This is the first segment of a prosthetic thumb, 500 a year, worn in the open, with sizes from the knuckle axis. It encloses a gearmotor 10 mm across, lying 14 mm above that axis and ending 32 mm forward, whose leads leave on the palm side at 27 mm and run back; it fits a steel bracket's front face at 4 mm, with a tab in the notch on each side of the bracket's 1 mm plate, 1.2 mm deep and 9.4 to 11 mm above the axis, over two posts reaching to 8.2 mm with M1.6 screws at 6.2 mm, ±3.8 mm, and over a half sleeve of 5.7 mm radius on the motor's back, which a 1 mm cross key at 7.6 mm ties down. At 42 mm two 2 mm pivots press in and the stiff thumb tip joins: its cheeks, 12.6 mm apart, reach 5 mm back over the pivots' heads, its heel closes the palm side 5 mm below the motor's axis, and the room between the cheeks goes 3.2 mm forward. From 42 mm it has a tapered socket 8.1 wide, 9.3 high and 8.5 mm deep and two 2 mm dowels 5.6 mm inside it, 2.5 mm above and below the motor's axis; at full torque the drive puts 16 N on the tip, 38 mm further on.

The housing is a tube round the motor that ends in a tenon. Glass-filled nylon is stiff enough at this size, and a mould gives flange, tube and tenon in one shot.

The tube narrows from 12.8 to 12.2 mm, with a wall near 1 mm. A keel on the palm side makes room for the leads. The bore narrows from 10.8 mm to 10.1 mm, so the core draws out through the flange and the motor still fits.

The flange widens to 15 mm and has pockets for posts and half sleeve. Open seats below take the screw heads, and a slot across the back takes the key.

The tip does not bend, so the tenon fills its socket with 0.05 mm a side, and the dowels' holes run through it. 16 N make 0.5 N m at those holes, under 10 MPa. The tenon is hollow, which thins its sides to about 2.6 mm. At the pivots, though, some 4.8 mm of nylon stays solid on each side of the hollow, over four times the tube's wall, and can sink or hold voids as it cools. The mould must be gated into the back of this thick end, where the scar clears the tenon and the tip's cheeks and heel, and the first mouldings cut open at the pivots to look for voids.

The model, in CadQuery:

```python
"""Thumb housing. From the knuckle axis, x runs forward along the tube and z out of its back."""

import math
import cadquery as cq

TUBE_Z = 14
LONG = 42
PRESS = 0.02
PLATE_X, PLATE_T, PLATE_BOTTOM, TAB_Y, TAB_Z = 3, 1, 1, 6.3, (9.4, 11)
POST_X = 8.2
POST_Z = (2.35, 6.2)
FLANGE_SCREW = (6.2, 3.8)
DOME_HALF = 7.5
DOME_TOP = 20.9
FLANGE_X, FLANGE_END, FLANGE_HALF, FLANGE_FLOOR = PLATE_X + PLATE_T, 9.6, 7, 2.3
SHROUD_Z, SHROUD_RIDGE, SCALLOP_D = -0.6, 6.5, 3.4  # the flange rises round its screws' heads
BLEND_ROWS = [(FLANGE_END, 6.9, 0.35), (FLANGE_END + 0.5, 6.55, 0.1), (FLANGE_END + 1.6, 6.4, 0)]  # x, radius and drop
TUBE_R, TUBE_END_R, TUBE_WALL, KEEL_DROP, KEEL_LESS = 6.45, 6.1, 1.05, 3.5, 1.7
KEY_X, KEY_T, KEY_Z, KEY_PLAY = 7.6, 1, 18.6, 0.04
SADDLE_R, SADDLE_END, SADDLE_Z = 5.7, 9.6, 15.8  # the bracket's half sleeve that the key passes
PIVOT_D = 2
PIVOT_HEAD_D = 4.5
THUMB_PIVOT_Y = 6.15
THROAT_Z, BORE_END = -4.9, -1.8
TENDON_PIN_D = 2
CORD_MOUTH = (10, 7.85)
LOCK_PINS = [(5.6, -2.5), (5.6, 2.5)]
THUMB_NOSE = 2.8
TENON_ROWS = [(0, 4, 4.6), (8.4, 3.85, 4.45)]  # x, half width and half height of the thumb's tenon
JOINT = (LONG, 0, TUBE_Z)


def polar(r, angle):
    return r * math.cos(math.radians(angle)), r * math.sin(math.radians(angle))


def pad(xs, ys, zs):
    """A square feature between two values on each axis."""
    return (
        cq.Workplane("XY")
        .box(abs(xs[1] - xs[0]), abs(ys[1] - ys[0]), abs(zs[1] - zs[0]))
        .translate((sum(xs) / 2, sum(ys) / 2, sum(zs) / 2))
    )


def loft(sections, ruled=False):
    return cq.Workplane(obj=cq.Solid.makeLoft(sections, ruled))


def rounded(x, half, bottom, top, radius):
    return (
        cq.Workplane("YZ", origin=(x, 0, (bottom + top) / 2))
        .rect(2 * (half - radius), top - bottom - 2 * radius)
        .offset2D(radius)
        .val()
    )


def arch(x, half, bottom, top, corner):
    """A digit's section at the knuckle: round on the back, square on the palm side."""
    return (
        cq.Workplane("YZ", origin=(x, 0, 0))
        .moveTo(-half, top - half)
        .lineTo(-half, bottom + corner)
        .tangentArcPoint((corner, -corner))
        .lineTo(half - corner, bottom)
        .tangentArcPoint((corner, corner))
        .lineTo(half, top - half)
        .threePointArc((0, top), (-half, top - half))
        .close()
        .val()
    )


def egg(x, r, drop=0):
    """The tube's section: round the motor, with a keel for the leads."""
    keel, lean = r - KEEL_LESS, -math.degrees(math.asin(KEEL_LESS / KEEL_DROP))
    (y0, z0), (y1, z1) = polar(r, lean), polar(keel, lean)
    z1 -= KEEL_DROP
    return (
        cq.Workplane("YZ", origin=(x, 0, TUBE_Z - drop))
        .moveTo(y0, z0)
        .threePointArc((0, r), (-y0, z0))
        .lineTo(-y1, z1)
        .threePointArc((0, -KEEL_DROP - keel), (y1, z1))
        .close()
        .val()
    )


def saddle(grow=0):
    length = SADDLE_END + 2 * grow - FLANGE_X
    sleeve = cq.Workplane("YZ", origin=(FLANGE_X, 0, TUBE_Z)).circle(SADDLE_R + grow).extrude(length)
    return sleeve.intersect(pad((0, 20), (-10, 10), (SADDLE_Z - grow, 25)))


def housing_room():
    """The bore for the motor, the pockets for the bracket's posts and half sleeve, and the hollow of the thumb's tenon."""
    bore = loft([egg(FLANGE_X, TUBE_R - TUBE_WALL), egg(LONG + BORE_END, TUBE_END_R - TUBE_WALL)])
    posts = loft([
        rounded(FLANGE_X, 5.95, FLANGE_FLOOR, 10.1, 0.4),
        rounded(POST_X + 0.3, 5.85, FLANGE_FLOOR, 10, 0.4),
    ])
    x, z = CORD_MOUTH
    mouth = cq.Solid.makeCone(3.3 / 2, 1.6 / 2, x + 0.7 - POST_X, cq.Vector(POST_X, 0, z), cq.Vector(1, 0, 0))
    hollow = loft([
        rounded(LONG + x, w, TUBE_Z - h, TUBE_Z + h, 0.8)
        for x, w, h in ((BORE_END, 1.4, 3.5), (TENON_ROWS[1][0] - 1.2, 1.2, 3.3))
    ])
    return bore.union(posts).union(saddle(0.06)).union(cq.Workplane(obj=mouth)).union(hollow)


def tenon():
    return loft([rounded(LONG + x, w, TUBE_Z - h, TUBE_Z + h, 1.5) for x, w, h in TENON_ROWS])


def scallop(s):
    """The seat of a flange screw, open toward the fingertip."""
    (x, y), r = FLANGE_SCREW, SCALLOP_D / 2
    corners = [
        (x - r, s * y - r),
        (FLANGE_END, s * y - r - 0.1),
        (FLANGE_END, s * y + r + 0.1),
        (x - r, s * y + r),
    ]
    plan = cq.Sketch().polygon(corners + corners[:1]).vertices("<X").fillet(r - 0.1).reset()
    return cq.Workplane("XY", origin=(0, 0, PLATE_BOTTOM)).placeSketch(plan).extrude(-4)


# flange
tube = loft([
    arch(FLANGE_X, DOME_HALF, SHROUD_Z, DOME_TOP, 1.2),
    arch(FLANGE_END, FLANGE_HALF, SHROUD_Z, DOME_TOP - 0.3, 1.2),
])
tube = tube.cut(
    cq.Workplane("XZ")
    .polyline([(FLANGE_X, PLATE_BOTTOM), (SHROUD_RIDGE, SHROUD_Z), (FLANGE_X, SHROUD_Z)])
    .close()
    .extrude(10, both=True)
)
for s in (-1, 1):
    tube = tube.cut(scallop(s))
    tube = tube.union(
        pad((PLATE_X + 0.1, FLANGE_X), (s * (TAB_Y + 0.1), s * DOME_HALF), (TAB_Z[0] + 0.1, TAB_Z[1] - 0.1))
    )

# tube
tube = tube.union(loft([egg(*row) for row in BLEND_ROWS] + [egg(LONG, TUBE_END_R)], ruled=True))
tube = tube.cut(
    cq.Workplane("XZ", origin=JOINT)
    .polyline([(-5.2, THROAT_Z), (10, THROAT_Z), (10, -TUBE_Z), (-7, -TUBE_Z)])
    .close()
    .extrude(10, both=True)
)

# nose, pivot and tenon
nose = (
    cq.Workplane("XY", origin=JOINT)
    .lineTo(THUMB_NOSE, 0)
    .ellipseArc(THUMB_NOSE, TUBE_END_R - 0.05, 0, 90)
    .close()
    .revolve(360, (0, 0, 0), (1, 0, 0))
)
tube = (
    tube.union(nose)
    .cut(pad((LONG - 1, LONG + 10), (-10, 10), (0, TUBE_Z + THROAT_Z)))
    .union(cq.Workplane("XZ", origin=JOINT).circle((PIVOT_HEAD_D + 1) / 2).extrude(THUMB_PIVOT_Y, both=True))
    .union(tenon())
)

# room inside, and the key's slot
tube = tube.cut(housing_room())
tube = tube.cut(pad((KEY_X - KEY_PLAY, KEY_X + KEY_T + KEY_PLAY), (-10, 10), (KEY_Z, 25)))

# holes for the pivot, the lock pins and the flange screws
x, y = FLANGE_SCREW
tube = (
    tube.cut(cq.Workplane("XZ", origin=JOINT).circle(PIVOT_D / 2).extrude(10, both=True))
    .cut(
        cq.Workplane("XZ", origin=JOINT)
        .pushPoints(LOCK_PINS)
        .circle((TENDON_PIN_D - PRESS) / 2)
        .extrude(10, both=True)
    )
    .cut(cq.Workplane("XY").pushPoints([(x, -y), (x, y)]).circle(1.7 / 2).extrude(POST_Z[1]))
)

result = tube
```
